Needed: 160 a year of the corner piece that takes end-on knocks for a 10.7 kg underwater vehicle, and locks a frame tube to its end plate. Datum: the plate's outer face, on the tube's axis.
- The tube and its plug, 30 across, stand 28 out of the plate.
- The plug has an M5 thread across it, 14.5 from the plate.
- The plate is 20 thick and has two 5.5 holes, 21.5 to either side of the axis, at right angles to that thread.
- A knock brings 525 N along the axis (5 g). It should reach the plate, not the tube's end.
- The tube may pull with 90 N.
- No metal may touch a wall first.
- Sideways, stay within the plate's rounded corner, 53 across.
- Fresh and salt water, with sand.

Side holes, open notches and a blind socket in one small piece suit sintered PA12, which needs no tool and is tough enough for knocks.

The body is 52.5 across and 36 long. Its socket is 30.5 wide and 28.6 deep, so 0.6 stays free over the plug, and the knock passes through the wall into the plate: 525 N on about 1,300 mm² is 0.4 MPa. The floor over the plug is 7.4 thick.

The two plate bolts seat 23 above the plate. With 5 mm heads they lie 8 below the end face, in notches that open sideways, so sand doesn't pack round them. The cross screw seats 20.5 from the axis, which sinks its head 0.75 below the side. A 3 mm radius rounds the outer edge, and a 0.6 lead-in helps the socket over the tube.

CAD program (CadQuery, mm):

```python
"""Bumper."""

import math
import cadquery as cq

PLATE_T, PLATE_IN = 20, 167.5                      # thickness; inner face from midships
PLATE_OUT = PLATE_IN + PLATE_T
EYE_R = 26.5
CLEAR = {2: 2.4, 2.5: 2.9, 3: 3.4, 4: 4.5, 5: 5.5}
TUBE_D = 30
TUBE_END = 215.5
TUBE_SOCKET = TUBE_D + 0.5
CROSS_Y = 202                                      # the screws across the tube ends
BUMPER_D, BUMPER_L, BUMPER_EDGE = 2 * EYE_R - 0.5, 36, 3
BOLT_R = 21.5
BOLT_SEAT = 23
NOTCH_W = 9.5
CROSS_SEAT = 20.5


def corner_arc(a, p, b, r):
    """Start, middle and end of the arc of radius r that rounds the corner at p."""
    u, v = (a - p).normalized(), (b - p).normalized()
    half = math.acos(max(-1, min(1, u.dot(v)))) / 2
    return p + u * (r / math.tan(half)), p + (u + v).normalized() * (r / math.sin(half) - r), p + v * (r / math.tan(half))


def tube_socket():
    """Half the section of the socket for a tube's end, with its lead-in."""
    r, depth = TUBE_SOCKET / 2, TUBE_END - PLATE_OUT + 0.6
    return [(0, 0), (r + 0.6, 0), (r, 0.6), (r, depth), (0, depth)]


def make_bumper():
    r, w = BUMPER_D / 2, NOTCH_W / 2
    socket = cq.Workplane("XZ").polyline(tube_socket()).close().revolve(360, (0, 0, 0), (0, 1, 0))
    bumper = (
        cq.Workplane("XY")
        .circle(r)
        .extrude(BUMPER_L)
        .faces(">Z")
        .edges()
        .fillet(BUMPER_EDGE)
        .cut(socket)
    )

    # two flared notches for the bolts' heads
    start, middle, end = corner_arc(
        cq.Vector(BOLT_R - w, -w), cq.Vector(BOLT_R + 3.8, -w), cq.Vector(BOLT_R + 2, -14), 3.5
    )
    notch = (
        cq.Workplane("XY", origin=(0, 0, BOLT_SEAT))
        .moveTo(BOLT_R, w)
        .threePointArc((BOLT_R - w, 0), (BOLT_R, -w))
        .lineTo(start.x, start.y)
        .threePointArc((middle.x, middle.y), (end.x, end.y))
        .lineTo(BOLT_R + 2, -14)
        .lineTo(r + 3, -14)
        .lineTo(r + 3, 14)
        .lineTo(BOLT_R + 2, 14)
        .lineTo(end.x, -end.y)
        .threePointArc((middle.x, -middle.y), (start.x, -start.y))
        .close()
        .extrude(BUMPER_L)
    )
    for angle in (90, 270):
        bumper = bumper.cut(notch.rotate((0, 0, 0), (0, 0, 1), angle))

    bolts = (
        cq.Workplane("XY")
        .pushPoints([(0, BOLT_R), (0, -BOLT_R)])
        .circle(CLEAR[5] / 2)
        .extrude(BUMPER_L)
    )
    return (
        bumper.cut(bolts)
        .copyWorkplane(cq.Workplane("YZ", origin=(r, 0, CROSS_Y - PLATE_OUT)))
        .pushPoints([(0, 0)])
        .cboreHole(CLEAR[5], NOTCH_W, r - CROSS_SEAT, r)
    )


result = make_bumper()
```
